Seen through the windows of a 1:50 truck cab, this piece fills the space below the windshield and holds the steering wheel.

Datum: centre of a rib on the cab floor, at floor level; x rearward, y right, in mm.
- The rib is 2.8 long in x, 24.7 wide and 1.2 high. It locates the piece.
- The steering column's axis passes through x 3.65, y −10, z 16.7 and leans 50° rearward from upright. The column ends there in a flat shoulder with a peg 1.35 across and 2 long.
- Room: the cab's front wall is at x −3.1, door fittings begin at y ±14.1, and the windshield's lower edge is at z 19.6.
- No load beyond assembly. Indoors, 10,000 a year.

The piece stands on the floor like an upturned box and drops over the rib, so it needs no other locating feature. It is moulded in dark grey ABS and cored from below, where the hollow is hidden. That leaves walls of about 1.5 mm and a 1.2 mm top; only the overhang, nearly 3 mm thick, may sink a little.

It is 28 mm wide and 18.1 mm high, inside the door fittings and below the glass. The upper part overhangs to the rear, as a dashboard does. Its rear top edge is cut square to the steering column, so the column's shoulder sits flat.

The column's hole is 1.5 mm across, which leaves room for glue round the peg. It slants across the mould's pull. Drilling it afterwards is cheaper than an angled slide for one small hole.

The model, in OpenSCAD:

```openscad
/*
Dashboard. Stands on the cab floor, over its rib.

Drawn in the truck's coordinates: the brief's datum is at (-106.85, 0, 24.2) here.
*/

$fn = 96;

DRAFT = 1;
WALL = 1.2;
SOCKET = 1.5;
RAIL_Z = [17.5, 23];
FRAME_TOP = RAIL_Z[1];
FLOOR_Z = FRAME_TOP + WALL;
DASH_Z = [38.3, 42.3];
COLUMN_AT = [-103.2, -10, 40.9];
COLUMN_TILT = 50;
eps = 0.01;

// Block on a centred rectangle, its sides leaning in by the draft angle
module drafted(size, height, draft) {
    inset = 2 * height * tan(draft);
    linear_extrude(height = height, slices = 1,
                   scale = [1 - inset / size[0], 1 - inset / size[1]])
        square(size, center = true);
}

module column() {
    translate(COLUMN_AT) rotate([0, COLUMN_TILT, 0]) children();
}

// Head, cut off square to the steering column
module head() {
    difference() {
        translate([-106.1, 0, DASH_Z[0]])
            drafted([7.4, 28], DASH_Z[1] - DASH_Z[0], DRAFT);
        column() translate([-10, -30, 0]) cube([20, 60, 10]);
    }
}

// Foot, narrowing down to the floor
module foot() {
    translate([-106.8, 0, DASH_Z[0]])
        mirror([0, 0, 1])
            drafted([6, 28], DASH_Z[0] - FLOOR_Z, DRAFT);
}

// Hollow, open at the floor
module hollow() {
    translate([-106.85, 0, FLOOR_Z - eps])
        drafted([3, 24.9], DASH_Z[1] - WALL - FLOOR_Z + eps, 0.6);
}

// Socket of the steering column
module socket() {
    column() translate([0, 0, -4.5]) cylinder(d = SOCKET, h = 4.5 + eps);
}

difference() {
    union() {
        head();
        foot();
    }
    hollow();
    socket();
}
```
